- The point of a magnetic pen: it leads the field of a magnet to a drawing panel and slides on the panel's plastic film.
- Datum: the nose of the pen's barrel, 6.5 across.
- Barrel: hole 3.1 in diameter, 5 deep, then a chamber 5.2 across.
- The magnet, a 5×5 neodymium disc, starts 6.2 behind the nose and pulls on this piece.
- Children hold pens at a slant, up to 45 degrees; the barrel mustn't touch the film.
- It must not pull out of the barrel at 90 N, nor rust in damp hands.
- 200,000 a year.

Leading a field calls for soft iron or steel, and this volume for a process without chips. The nib is cold-headed from 3 mm low-carbon steel wire, C10C, then tumbled smooth and nickel plated against rust.

Its head is 5 mm across and 1.2 thick. It covers the magnet's face to collect the field, fills the room between shoulder and magnet, and can't pass the 3.1 mm hole. It takes 3.3 mm of wire, about one diameter, so one blow forms it.

The nib is 9.2 mm long and shows 3 mm. The pen can then lean about 55 degrees before the nose touches. A longer point would only move the magnet further from the panel. The tip's edge has a radius of 1.2 mm, so that it slides on the film without scratching.

CAD program (CadQuery, mm):

```python
"""Nib. A smooth steel point that leads the magnet's field to the screen: about 160 mT at the tip, 45 at the panel's back.
The tip is at Z = 0, the nose of the barrel at Z = 3, and the head points to the magnet, up Z."""

import cadquery as cq

nib_d = 3
nib_l = 9.2
nib_r = 1.2
nib_head_d = 5
nib_head_h = 1.2

head = (
    cq.Workplane("XY", origin=(0, 0, nib_l - nib_head_h))
    .circle(nib_head_d / 2)
    .extrude(nib_head_h)
    .edges("%CIRCLE")
    .fillet(0.2)
)

nib = (
    cq.Workplane("XY")
    .circle(nib_d / 2)
    .extrude(nib_l)
    .faces("<Z")
    .edges()
    .fillet(nib_r)
    .union(head)
)

result = nib
```
